In the door of a wafer box, a turning cam pushes a hinged bolt outward by 8 mm through this link, and pulls it back. Distances are from the cam's axis with the latch locked, heights from the track on which the link slides. The cam's slot is 6.3 mm wide, stands at 29 mm, and its disc, 35 mm in radius, fills heights 4 to 7 mm. The bolt hangs on a 3 mm axle at 118 mm, 1.85 mm high, reachable through two 3.5 mm slots at 8 mm either side of the middle; it is 44 mm wide. From 50 mm outward, guide ribs stand 44.5 mm apart, notched from 62.5 to 75.5 and 79.5 to 92.5 mm. Ribs of the cover lie 3.8 mm high at 64 and 96 mm. At its stops the cam presses sideways with 40 N. It runs dry on polycarbonate, 400,000 a year.

A flat link of acetal, injection moulded, slides dry on PC and fits the 4 mm under the cam. It is 3.5 mm thick, which leaves 0.3 mm of play between the track and the cover's ribs.

The cam end is narrow and carries a 6 mm pin, 3.3 mm high, so it stays within the disc. The pin is cored from below by a 2.6 mm hole to avoid a sink. Under 40 N at 2 mm height its root sees 80 / 20 = 4 MPa.

From 22 mm beyond the pin the arm widens to 44 mm and runs between the guides with about 0.25 mm a side; the long guided length keeps it from jamming under the sideways push. Four lugs reach into the notches and keep the arm within 0.5 mm of its stroke before the cam is on.

At the far end two knuckles, 3 mm wide, hook over the bolt's axle from above. Their 3.2 mm eyes are open below, so the joint goes together without a loose pin and the bolt can still tilt.

The model, in build123d:

```python
"""Latch arm. Origin under the pin; the knuckles point to +y."""

import math
from build123d import *

DRAFT = 0.6
SLOPE = math.tan(math.radians(DRAFT))
ARM_W = 44
ARM_T = 3.5
ARM_PIN = 6
SHOULDER_Y = 22
ARM_LUGS = (73, 90)
LUG_W = 4
LOCKED_R = 29
HINGE_Y = 118
KNUCKLE_X = 8
KNUCKLE_W = 3
BOLT_PIN = 3


def both_sides(half):
    return half + [(-x, y) for x, y in reversed(half) if x]


def drafted(axis, *rows):
    """A drafted block through rectangles: (place along the axis, from and to along each of the other two axes)."""
    def corner(at, u, v):
        return {"x": (at, u, v), "y": (u, at, v), "z": (u, v, at)}[axis]

    rims = [Wire.make_polygon([corner(at, u0, v0), corner(at, u1, v0), corner(at, u1, v1), corner(at, u0, v1)]) for at, u0, u1, v0, v1 in rows]
    return Solid.make_loft(rims, ruled=True)


def wedge(axis, *rows, mode=Mode.ADD):
    add(drafted(axis, *rows), mode=mode)


def rib(x0, x1, y0, y1, root, tip, mode=Mode.ADD):
    """A rib along z; its sizes hold at the tip."""
    lean = abs(tip - root) * SLOPE
    (x0, x1), (y0, y1) = sorted((x0, x1)), sorted((y0, y1))
    wedge("z", (root, x0 - lean, x1 + lean, y0 - lean, y1 + lean), (tip, x0, x1, y0, y1), mode=mode)


def turned(*points, arc=360):
    """A round feature about z from its section (r, z); an arc starts at +x."""
    with BuildPart() as body:
        with BuildSketch(Plane.XZ):
            Polygon(*points, align=None)
        revolve(axis=Axis.Z, revolution_arc=arc)
    return body.part


def boss(inside, outside, root, tip, arc=360):
    """A drafted tube or pin; its radii hold at the tip."""
    lean = abs(tip - root) * SLOPE
    return turned((max(inside - lean, 0), root), (outside + lean, root), (outside, tip), (inside, tip), arc=arc)


hinge, eye = HINGE_Y - LOCKED_R, BOLT_PIN / 2 + 0.1
end = hinge - ARM_T / 2 - 0.15
with BuildPart() as arm:
    with BuildSketch():
        Polygon(*both_sides([(4.5, 0), (9, SHOULDER_Y), (ARM_W / 2, SHOULDER_Y), (ARM_W / 2, end)]), align=None)
        Circle(4.5)
        split(bisect_by=Plane.XZ.offset(4.2), keep=Keep.BOTTOM)  # a flat for the gate
    extrude(amount=ARM_T, taper=1)
    with BuildSketch():
        with Locations([(0, y - LOCKED_R) for y in ARM_LUGS]):
            SlotOverall(ARM_W + 7, LUG_W)  # guide lugs
    extrude(amount=ARM_T - 0.5, taper=1)
    with Locations((0, 54)):
        with GridLocations(14, 0, 2, 1):
            Box(8, 54, 2, mode=Mode.SUBTRACT)
    # Two knuckles hook over the bolt's axle
    for x in (KNUCKLE_X, -KNUCKLE_X):
        rib(x - KNUCKLE_W / 2, x + KNUCKLE_W / 2, hinge - 6, hinge + 4, 0, ARM_T + 2)
    with BuildSketch(Plane.YZ):
        with Locations((hinge, ARM_T / 2)):
            Circle(eye)
            Rectangle(2 * eye, ARM_T, align=(Align.CENTER, Align.MAX))
    extrude(amount=ARM_W / 2, both=True, mode=Mode.SUBTRACT)
    add(turned((0, ARM_T), (ARM_PIN / 2, ARM_T), (ARM_PIN / 2, ARM_T + 2.9), (ARM_PIN / 2 - 0.4, ARM_T + 3.3), (0, ARM_T + 3.3)))
    add(boss(0, 1.3, 0, ARM_T + 1.3), mode=Mode.SUBTRACT)

result = arm.part
```
